- Carries the motor, screw and slider of a micro linear servo on its circuit board; 100,000 a year.
- Datum: board top; x from its gear-end edge, y from the screw axis. Both axes are 2.5 mm up; the motor's is at y = -3.8.
- Motor: 4 x 11 mm, front at x = 1.0, slid in from the far end with a 2.12 mm pinion that drives the screw.
- Screw: 0.97 mm journal, ending at x = 1.5; 1 x 3 x 1 mm ball bearing at x = 16.3 to 17.3, thrust 3.6 N both ways, and 26 N outward for an instant if the slider hits its gear-end stop. Enters from the far end; 1.6 mm collar.
- Slider: 5.3 x 2.3 mm foot, body to 3.65 mm high, 0.9 mm tab above; enters from below. Centre travels x = 3.6 to 12.7, with stops just beyond.
- Board holes for 0.8 mm screws: (1.35, -6.35), (8.35, -6.55), (1.35, 2.5), (14.6, 2.5). Locating: 1.0 mm hole (12.9, 2.5), 1.3 x 1.0 slot (3.0, 2.5).
- Damp air; one mould side action.

One part has to hold two shafts 3.8 mm apart, so I mould it in PA6 and let the shape set the gear centres.

The slider's room and the two motor hoops open toward the board, so a plain core forms them. The single side action is a pin from the far end, which forms the bearing seat. The hoops press the can into its bed by 0.04 mm, about 1% of its diameter, and their rear edges have a lead-in.

The journal hole is drilled and reamed to 1.0 mm after moulding, because gear mesh depends on its position. The bearing sits against a shoulder, and four lugs staked over its outer ring take thrust the other way. At 26 N their shear is 26 / (4 x 1.3 x 0.27) = 19 MPa, which is high enough for damp nylon to need a test.

A hollow in the bearing block lets the motor pass. It leaves 0.26 mm of wall beside the seat, and 0.20 mm at the seat's mouth. Two 0.95 mm pegs locate the board, and four bosses have 0.6 mm pilot holes.

The part in build123d (millimetres):

```python
"""Frame."""

from math import radians, tan
from build123d import *

AXIS_Z = 2.5  # screw and motor above the board
MOTOR_Y = -3.8  # centre distance of the gears
DRAFT = 1
HOUSING_L, HOUSING_W, HOUSING_H, HOUSING_R = 16.1, 3.55, 4.35, 1.0
BLOCK_X0, BLOCK_X1, BLOCK_W, BLOCK_H, BLOCK_R = 15.7, 17.9, 4.2, 4.5, 1.9
BLOCK_FOOT_Y, BLOCK_FOOT_H = -2.6, 1.1
BLOCK_HOLLOW_D = 4.1  # lets the motor by on its way in
EDGE_R = 0.25
WAY_X0, WAY_X1, WAY_W, WAY_H = 0.7, 15.6, 2.6, 3.75  # the slider's room
MID_X = (WAY_X0 + WAY_X1) / 2
WAY_R = 0.6
SLOT_L, SLOT_W = 14.7, 1.05
WINDOW_W, WINDOW_DRAFT = 2.5, 3  # over the bearing
JOURNAL_HOLE_D, JOURNAL_L, JOURNAL_PAD_Z = 1.0, 1.15, 1.65  # the front wall is thicker above the slider's foot
SLEEVE_HOLE_D, SEAT_D, SEAT_MOUTH_D, SEAT_LEAD_IN = 2.0, 2.98, 3.1, 0.3  # the bearing is pushed in from the far end, against a shoulder
LUG_ANGLES, LUG_W, LUG_REACH, LUG_T = (50, 130, 230, 310), 1.3, 0.24, 0.27  # heat-staked over the bearing's outer ring
CRADLE_X0, CRADLE_X1, CRADLE_Y, CRADLE_H, CRADLE_R = 0.5, 12.6, -6.3, 2.0, 0.8
NOTCH_D = 2.3  # in the front wall, for pinion and nose
HOOP_XS, HOOP_W, HOOP_R = (3.05, 9.05), 1.6, 2.4
HOOP_GRIP, HOOP_LEAD_IN = 0.04, 0.3  # the hoops press the can down into its bed
HOOP_EDGE_R = 0.15
BED_D = 4.04  # room for the glue on both sides of the can
HOOP_WEB_H = 4.15
BRIDGE_H, BRIDGE_W, BRIDGE_T, BRIDGE_SLOPE = 2.85, 1.3, 0.45, 55
SHUT_OFF = 3  # lean of the hoops' side faces, where core and cavity meet
BOSS_R, BLEND_R, PILOT_D = 0.85, 0.7, 0.6
PILOT_MOUTH_D, FAR_BOSS_Y = 0.9, 2.5
BOSSES = [(1.35, -6.35),
          (8.35, -6.55),  # 0.2 further out, clear of the mould's core under the hoop
          (1.35, FAR_BOSS_Y), (14.6, FAR_BOSS_Y)]
DOWELS = [(3.0, FAR_BOSS_Y), (12.9, FAR_BOSS_Y)]  # moulded pegs set the frame in its place on the board: the first in a slot, the second in a hole
DOWEL_D, DOWEL_L, DOWEL_POINT, DOWEL_PAD_H = 0.95, 0.75, 0.3, 0.7
MOTOR_X = 1.0
MOTOR_D = 4.0
BEARING_X, BEARING_W = 16.3, 1.0
BEARING_D = 3.0
BASE = (Align.CENTER, Align.CENTER, Align.MIN)
TOP = (Align.CENTER, Align.CENTER, Align.MAX)


def plan(x0, x1, y0, y1):
    """A rectangle on the board's top."""
    with BuildSketch() as outline:
        with Locations(((x0 + x1) / 2, (y0 + y1) / 2)):
            Rectangle(x1 - x0, y1 - y0)
    return outline.sketch


def vault(x0, x1, width, height, radius):
    """A drafted block along the screw with a rounded top."""
    with BuildPart() as block:
        extrude(plan(x0, x1, -width / 2, width / 2), height, taper=DRAFT)
        fillet(block.edges().filter_by(Axis.X).group_by(Axis.Z)[-1], radius)
    return block.part


def bridge_points(height, width):
    """The raised bridge on a hoop, from the motor's axis."""
    foot = width / 2 + 1 / tan(radians(BRIDGE_SLOPE))
    return [(-foot, height - 1), (foot, height - 1), (width / 2, height), (-width / 2, height)]


def hoop_slab(x):
    """The tapered slice of the frame that one hoop takes."""
    lean = tan(radians(SHUT_OFF))
    top = AXIS_Z + BRIDGE_H + 0.5
    low, high = HOOP_W / 2 + lean * HOOP_WEB_H, HOOP_W / 2 - lean * (top - HOOP_WEB_H)
    with BuildPart() as slab:
        with BuildSketch(Plane.XZ):
            Polygon((x - low, 0), (x + low, 0), (x + high, top), (x - high, top), align=None)
        extrude(amount=-2 * MOTOR_Y)
    return slab.part


def hoop(x):
    """A hoop with its bridge and its web to the housing, still solid."""
    with BuildPart() as ring:
        with BuildSketch(Plane.YZ.offset(x)) as section:
            with Locations((MOTOR_Y, AXIS_Z)):
                Circle(HOOP_R)
                Polygon(*bridge_points(BRIDGE_H, BRIDGE_W), align=None)
            Polygon((MOTOR_Y - HOOP_R, 0), (-1, 0), (-1, HOOP_WEB_H), (MOTOR_Y, HOOP_WEB_H), (MOTOR_Y, AXIS_Z), (MOTOR_Y - HOOP_R, AXIS_Z), align=None)
            fillet(section.vertices().filter_by_position(Axis.Y, HOOP_WEB_H + 0.1, 2 * HOUSING_H), 0.4)
        extrude(amount=HOOP_W, both=True)
        add(hoop_slab(x), mode=Mode.INTERSECT)
        sides = ring.faces().sort_by(Axis.X)
        fillet([edge for side in (sides[0], sides[-1]) for edge in side.edges() if edge.center().Z > 0.1 and edge.center().Y < -WAY_W / 2], HOOP_EDGE_R)
    return ring.part


def hoop_room(x):
    """The room under a hoop. It is open to the board, so that the hoops are moulded without a side core."""
    with BuildPart() as room:
        with BuildSketch(Plane.YZ.offset(x)) as section:
            with Locations((MOTOR_Y, AXIS_Z)):
                Polygon(*bridge_points(BRIDGE_H - BRIDGE_T, BRIDGE_W - BRIDGE_T), align=None)
            with Locations((MOTOR_Y, AXIS_Z - HOOP_GRIP)):
                Circle(MOTOR_D / 2)
                Rectangle(MOTOR_D, AXIS_Z - HOOP_GRIP, align=(Align.CENTER, Align.MAX))
            fillet(section.vertices().group_by(Axis.Y)[-1], 0.2)
        extrude(amount=HOOP_W, both=True)
        # the crown rises toward the rear, as a lead-in for the can
        with BuildSketch(Plane.YZ.offset(x + HOOP_W / 2 - HOOP_LEAD_IN)):
            with Locations((MOTOR_Y, AXIS_Z - HOOP_GRIP)):
                Circle(MOTOR_D / 2)
        extrude(amount=HOOP_W / 2, dir=(4, 0, 1))
        add(hoop_slab(x), mode=Mode.INTERSECT)
    return room.part


def slideway():
    """The slider's room, open to the board. At the gear end it leaves a pad that lengthens the plain bearing."""
    with BuildPart() as room:
        add(vault(WAY_X0, WAY_X1, WAY_W, WAY_H, WAY_R))
        with Locations((0, 0, JOURNAL_PAD_Z)):
            Box(2 * JOURNAL_L, HOUSING_W, WAY_H, align=BASE, mode=Mode.SUBTRACT)
    return room.part


def bearing_bore():
    """The way for the screw's collar, the shoulder and the seat with its lead-in, from the slider's room outward."""
    with BuildPart() as bore:
        with BuildSketch(Plane.XY.offset(AXIS_Z)):
            Polygon((BEARING_X - BEARING_W, 0), (BLOCK_X1, 0), (BLOCK_X1, SEAT_MOUTH_D / 2), (BLOCK_X1 - SEAT_LEAD_IN, SEAT_D / 2), (BEARING_X, SEAT_D / 2),
                    (BEARING_X, SLEEVE_HOLE_D / 2), (BEARING_X - BEARING_W, SLEEVE_HOLE_D / 2), align=None)
        revolve(axis=Axis((0, 0, AXIS_Z), (1, 0, 0)))
    return bore.part


def pilot_hole(x, y):
    """For a frame screw, with its lead-in at the foot."""
    with BuildPart() as hole:
        with Locations((x, y)):
            Cylinder(PILOT_D / 2, CRADLE_H, align=BASE)
            Cone(PILOT_MOUTH_D / 2, PILOT_D / 2, PILOT_MOUTH_D - PILOT_D, align=BASE)
    return hole.part


def motor_way(x0, x1, diameter, z):
    """A trough along the motor, open upward."""
    with BuildPart() as trough:
        with BuildSketch(Plane.YZ.offset(x0)):
            with Locations((MOTOR_Y, z)):
                Circle(diameter / 2)
                Rectangle(diameter, BLOCK_H, align=(Align.CENTER, Align.MIN))
        extrude(amount=x1 - x0)
    return trough.part


def bearing_block():
    """An arch on a foot, hollowed on one side to let the motor by."""
    with BuildPart() as block:
        add(vault(BLOCK_X0, BLOCK_X1, BLOCK_W, BLOCK_H, BLOCK_R))
        fillet(block.faces().sort_by(Axis.X)[-1].edges().filter_by(lambda edge: edge.center().Z > 0.1), EDGE_R)
        with BuildSketch() as foot:
            add(plan(BLOCK_X0, BLOCK_X1, BLOCK_FOOT_Y, 0))
            fillet(foot.vertices().group_by(Axis.Y)[0], EDGE_R)
        extrude(amount=BLOCK_FOOT_H, taper=DRAFT)
        add(motor_way(BLOCK_X0, BLOCK_X1, BLOCK_HOLLOW_D, AXIS_Z), mode=Mode.SUBTRACT)
    return block.part


def cradle():
    """The motor's bed with its two screw bosses. The motor is pushed along it until it meets the front wall."""
    (front_x, boss_y), (rear_x, _) = BOSSES[:2]
    with BuildPart() as bed:
        with BuildSketch() as outline:
            add(plan(CRADLE_X0, CRADLE_X1, CRADLE_Y, -WAY_W / 2))
            fillet(outline.vertices().group_by(Axis.Y)[0].sort_by(Axis.X)[-1], CRADLE_R)
            add(plan(CRADLE_X0, front_x, boss_y, CRADLE_Y))
            with Locations(*BOSSES[:2]):
                Circle(BOSS_R)
            fillet(outline.vertices().filter_by(lambda v: abs(v.Y - CRADLE_Y) < 0.01 and front_x < v.X < rear_x + 2 * BOSS_R), BLEND_R)
        extrude(amount=CRADLE_H)
        draft(bed.faces().filter_by(Plane.XY, reverse=True), Plane.XY, DRAFT)
        fillet(bed.edges().group_by(Axis.Z)[-1].filter_by(lambda edge: edge.center().Y < -WAY_W), 0.15)
        add(motor_way(MOTOR_X, CRADLE_X1, BED_D, AXIS_Z + (BED_D - MOTOR_D) / 2), mode=Mode.SUBTRACT)
        with BuildSketch(Plane.YZ):
            with Locations((MOTOR_Y, AXIS_Z)):
                Circle(NOTCH_D / 2)
        extrude(amount=MOTOR_X, mode=Mode.SUBTRACT)
    return bed.part


def far_boss(x, y):
    with BuildPart() as boss:
        with BuildSketch():
            add(plan(x - BOSS_R, x + BOSS_R, WAY_W / 2, y))
            with Locations((x, y)):
                Circle(BOSS_R)
        extrude(amount=CRADLE_H, taper=DRAFT)
        fillet(boss.edges().group_by(Axis.Z)[-1], 0.15)
    return boss.part


def dowel(x, y, boss_x):
    """A peg under a low pad, which runs on to the nearest screw boss."""
    reach = BOSS_R if x > boss_x else -BOSS_R
    with BuildPart() as peg:
        with BuildSketch() as pad:
            add(plan(*sorted((boss_x, x + reach)), WAY_W / 2, y + BOSS_R - EDGE_R))
            fillet(pad.vertices().group_by(Axis.Y)[-1].sort_by_distance((x + reach, y))[0], EDGE_R)
        extrude(amount=DOWEL_PAD_H, taper=DRAFT)
        with Locations((x, y)):
            Cylinder(DOWEL_D / 2, DOWEL_L, align=TOP)
        chamfer(peg.edges().sort_by(Axis.Z)[0], DOWEL_POINT / 2, DOWEL_POINT, reference=peg.faces().sort_by(Axis.Z)[0])
    return peg.part


drilled = True
staked = True

with BuildPart() as frame:
    # screw housing, rounded at the gear end
    add(vault(0, HOUSING_L, HOUSING_W, HOUSING_H, HOUSING_R))
    fillet(frame.faces().sort_by(Axis.X)[0].edges().filter_by(lambda edge: edge.center().Z > 0.1), EDGE_R)
    add(bearing_block())
    add(cradle())
    for (boss_x, y), (peg_x, _) in zip(BOSSES[2:], DOWELS):
        add(far_boss(boss_x, y))
        add(dowel(peg_x, y, boss_x))
    for x in HOOP_XS:
        add(hoop(x))
        add(hoop_room(x), mode=Mode.SUBTRACT)
    add(slideway(), mode=Mode.SUBTRACT)
    # slot for the slider's tab
    with BuildSketch(Plane.XY.offset(WAY_H)):
        with Locations((MID_X, 0)):
            RectangleRounded(SLOT_L, SLOT_W, 0.45)
    extrude(amount=HOUSING_H - WAY_H, mode=Mode.SUBTRACT)
    # ball bearing's seat, and the window over it
    add(bearing_bore(), mode=Mode.SUBTRACT)
    with BuildSketch(Plane.XY.offset(BLOCK_H)):
        add(plan(BEARING_X, BEARING_X + BEARING_W, -WINDOW_W / 2, WINDOW_W / 2))
    extrude(amount=AXIS_Z - BLOCK_H, taper=WINDOW_DRAFT, mode=Mode.SUBTRACT)
    for x, y in BOSSES:
        add(pilot_hole(x, y), mode=Mode.SUBTRACT)
    if drilled:
        with Locations(Plane((0, 0, AXIS_Z), z_dir=(1, 0, 0))):
            Cylinder(JOURNAL_HOLE_D / 2, JOURNAL_L, align=BASE, mode=Mode.SUBTRACT)
    if staked:
        # a hot punch shaves four lugs off the seat's mouth and presses them on the outer ring
        ring = BEARING_X + BEARING_W
        for x, depth, mode in ((ring, LUG_T, Mode.ADD), (ring + LUG_T, BLOCK_X1 - ring - LUG_T, Mode.SUBTRACT)):
            with BuildSketch(Plane((x, 0, AXIS_Z), x_dir=(0, 1, 0), z_dir=(1, 0, 0))):
                for angle in LUG_ANGLES:
                    Rectangle(BEARING_D, LUG_W, rotation=angle, align=(Align.MIN, Align.CENTER))
                Circle(SEAT_D / 2 + LUG_REACH, mode=Mode.INTERSECT)
                Circle(SEAT_D / 2 - LUG_REACH, mode=Mode.SUBTRACT)
            extrude(amount=depth, mode=mode)

result = frame.part
```
